Two battery packs hang side by side under a drone, and this part locates them. Datum: aircraft centre, y fore and aft, z = 0 at the part's top face, 3 mm below the frame.

Each pack is 46 wide, 152 long and 72 high; the pair is centred on y = 4. Foam 3 mm thick lies on top of them. A 25 mm strap at y = 4 goes round packs and part, through the gap above. Four M4 bolts come up from below at (±35, ±56), each through a metal bush whose neck is 5.8 mm across and 2 mm long. Their heads, 7.6 across and 2.2 high, must not touch the packs.

In a hard landing the packs pull down with 70 N. Packs are changed in the field, in all weathers. 200 a year.

Changing packs by feel calls for a shallow, open-bottomed pocket with some play. It measures 94.6 x 155 mm, so the packs have 1.3 mm a side and 1.5 mm at each end, and a 1 mm chamfer leads them in. The skirt hangs 9.5 mm below the ceiling, which leaves 6.5 mm of grip under the foam.

The ceiling is 5 mm thick. At each bolt it thins to 2 mm, the length of the bush's neck, in a 9 mm pocket that sinks the head 0.8 mm clear. The holes are 6.0 mm, for a bonded bush. With 70 N midway between bolts 112 mm apart, the ceiling alone sees about 5 MPa.

Walls are 1.8 mm, thickened along the sides between the bolts. Two 44 x 18 mm windows save weight. It is printed in PETG with the top face on the bed, so the pocket opens upward and needs no supports.

The model, in FreeCAD:

```python
"""Battery tray. Counts down from its top face."""

import FreeCAD as App
import Part
from FreeCAD import Vector

ROOT_X = 35
ROOT_Y = 56
BOND = 0.1  # epoxy all round the bush's neck
PACK_W = 46
PACK_L = 152
PACK_Y = 4
TRAY_H = 14.5
TRAY_WALL = 1.8
TRAY_T = 5
TRAY_WEB = 2
TRAY_RIM = 3
TRAY_LEAD = 1
HEAD_POCKET = 9
POCKET_W, POCKET_L = 2 * PACK_W + 2.6, PACK_L + 3
TRAY_W = POCKET_W + 2 * TRAY_RIM
BUSH_D = 5.8
Z = Vector(0, 0, 1)


def span(size, middle=0):
    return middle - size / 2, middle + size / 2


def bore(at, way, d, depth):
    """Tool: a flat-bottomed hole."""
    return Part.makeCylinder(d / 2, depth, Vector(*at), way)


def panel(top, us, vs, radius, depth):
    """Solid: a rounded rectangle between two values on each axis, going down from top."""
    box = Part.makeBox(us[1] - us[0], vs[1] - vs[0], depth, Vector(us[0], vs[0], top - depth))
    corners = [e for e in box.Edges if e.BoundBox.ZLength > depth / 2]
    return box.makeFillet(radius, corners)


SIDES = [(-1, -1), (1, -1), (1, 1), (-1, 1)]
TRAY_HOLES = [(sx * ROOT_X, sy * ROOT_Y) for sx, sy in SIDES]

rim = [(POCKET_W / 2, ROOT_Y + 12), (TRAY_W / 2, ROOT_Y), (TRAY_W / 2, -ROOT_Y), (POCKET_W / 2, -ROOT_Y - 12)]
points = [Vector(x, y, 0) for x, y in rim + [(-x, y) for x, y in rim[::-1]]]
flanks = Part.Face(Part.makePolygon(points + points[:1])).extrude(Z * -TRAY_H)

tray = panel(0, span(POCKET_W + 2 * TRAY_WALL), span(POCKET_L + 2 * TRAY_WALL, PACK_Y), 2, TRAY_H)
tray = tray.fuse(flanks).removeSplitter()
tray = tray.cut(panel(-TRAY_T, span(POCKET_W), span(POCKET_L, PACK_Y), 1, TRAY_H))

# lead-in round the pocket's mouth
mouth = [
    e for e in tray.Edges
    if abs(e.BoundBox.ZMin + TRAY_H) < 0.01 and abs(e.BoundBox.ZMax + TRAY_H) < 0.01
    and abs(e.CenterOfMass.x) < POCKET_W / 2 + 0.01
    and abs(e.CenterOfMass.y - PACK_Y) < POCKET_L / 2 + 0.01
]
tray = tray.makeChamfer(TRAY_LEAD, mouth)

cuts = []
for x, y in TRAY_HOLES:
    cuts.append(bore((x, y, 0), Z * -1, BUSH_D + 2 * BOND, TRAY_WEB))
    cuts.append(bore((x, y, -TRAY_WEB), Z * -1, HEAD_POCKET, TRAY_T - TRAY_WEB))
for y in span(2 * ROOT_Y + 8, PACK_Y):  # lightening windows
    cuts.append(panel(0, span(44), span(18, y), 5, TRAY_T))
for tool in cuts:
    tray = tray.cut(tool)

result = tray.removeSplitter()
Part.show(result)
```
